- Passes a gearmotor's torque to the wheel axle beside it, at equal speed.
- Torque 7.6 N m, peak 15 N m, at 98 rpm in both directions, seven hours a day.
- Axle 72 mm from the motor shaft. The partner's teeth lie from 20 to 34 mm, measured from the motor's mounting face, as is everything below.
- Shaft: 15 mm, ends at 35 mm, with a 5 × 5 × 20 mm key from 13 to 33 mm that stands 2 mm proud.
- Mounting plate's face at 10 mm. Between the shafts, screw heads reach to 19 mm; a guard stands at 36.5 mm.
- It must not creep along the shaft.
- Dust, little grease. Two per vehicle, 400 a year.

Equal speed over 72 mm means two equal gears of 72 mm pitch diameter: module 2 with 36 teeth. The peak puts 15 / 0.036 = 417 N on a tooth; over 14 mm of width that is 417 / (14 × 2 × 0.38) = 39 MPa. Bending is easy, so wear decides. The teeth are hobbed in C45 and induction hardened, because grease will be scarce and dust is not.

The teeth lie from 20 to 34 mm, exactly beside the partner's, clear of the screw heads and the guard. A hub, 30 mm across and 9 mm long, reaches back towards the motor and ends 1 mm before the plate. It makes use of room that the teeth cannot have.

The keyway is broached through. An M4 set screw in the hub presses on the key and stops the gear from creeping; above the key the hub still has 5.2 mm for its thread. The bore is ground after hardening and has a chamfer where it meets the shaft.

The model, in build123d:

```python
"""Motor gear. z = 0 is the teeth's face towards the motor, 20 mm from the motor's mounting face; z points away from the motor."""

import math
from build123d import *

MODULE, TEETH, GEAR_W, BACKLASH = 2, 36, 14, 0.1
MOTOR_SHAFT = 15
MOTOR_HUB_D = 30
MOTOR_HUB_L = 9
MOTOR_KEY = (5, 20, 3)
LEAD_IN = 0.5  # chamfer at the mouth of a fitting bore
UP = (0, 0, 1)
DOWN = (0, 0, -1)
FRONT = (1, 0, 0)
LEFT = (0, 1, 0)
HANGING = (Align.CENTER, Align.CENTER, Align.MAX)
SIDES = (1, -1)


def at(x, y, z, way=UP, across=None):
    """A place whose z points along way and whose x points across."""
    return Location(Plane((x, y, z), across or (LEFT if abs(way[0]) > 0.9 else FRONT), way))


GEAR_SCREW_AT = at(MOTOR_HUB_D / 2, 0, -MOTOR_HUB_L / 2, FRONT)


def drill(places, d, depth=25):
    """Plain holes that run down from the places."""
    with Locations(*places):
        Cylinder(d / 2, depth, align=HANGING, mode=Mode.SUBTRACT)


def lead_in(places, d):
    """Chamfers the mouths of bores."""
    with Locations(*places):
        Cone(d / 2, d / 2 + LEAD_IN, LEAD_IN, align=HANGING, mode=Mode.SUBTRACT)


def key_top(key, shaft_d):
    """From a hub's axis to the floor of its keyway."""
    return shaft_d / 2 - key[2] + key[0] + 0.3


def broach(key, shaft_d):
    with Locations((key_top(key, shaft_d) / 2, 0)):
        Box(key_top(key, shaft_d), key[0], 200, mode=Mode.SUBTRACT)


def gear_outline():
    """Involute teeth of 20 degrees, with a tooth on +x."""
    pitch = MODULE * TEETH / 2
    base, root, tip = pitch * math.cos(math.radians(20)), pitch - 1.25 * MODULE, pitch + MODULE
    involute = lambda r: math.tan(math.acos(min(base / r, 1))) - math.acos(min(base / r, 1))
    half = lambda r: (math.pi * MODULE / 2 - BACKLASH) / (2 * pitch) + involute(pitch) - involute(r)
    spot = lambda r, a: (r * math.cos(a), r * math.sin(a))
    with BuildSketch() as outline:
        with BuildLine():
            for k in range(TEETH):
                a, b = 2 * math.pi * k / TEETH, 2 * math.pi * (k + 1) / TEETH
                for s in SIDES:
                    ThreePointArc(*[spot(r, a + s * half(r)) for r in (root, pitch, tip)])
                ThreePointArc(spot(tip, a - half(tip)), spot(tip, a), spot(tip, a + half(tip)))
                Line(spot(root, a + half(root)), spot(root, b - half(root)))
        make_face()
    return outline.sketch


with BuildPart() as gear:
    extrude(gear_outline(), GEAR_W, dir=UP)
    Cylinder(MOTOR_HUB_D / 2, MOTOR_HUB_L, align=HANGING)
    Hole(MOTOR_SHAFT / 2)
    lead_in([at(0, 0, -MOTOR_HUB_L, DOWN)], MOTOR_SHAFT)
    broach(MOTOR_KEY, MOTOR_SHAFT)
    drill([GEAR_SCREW_AT], 4, MOTOR_HUB_D / 2)

result = gear.part
```
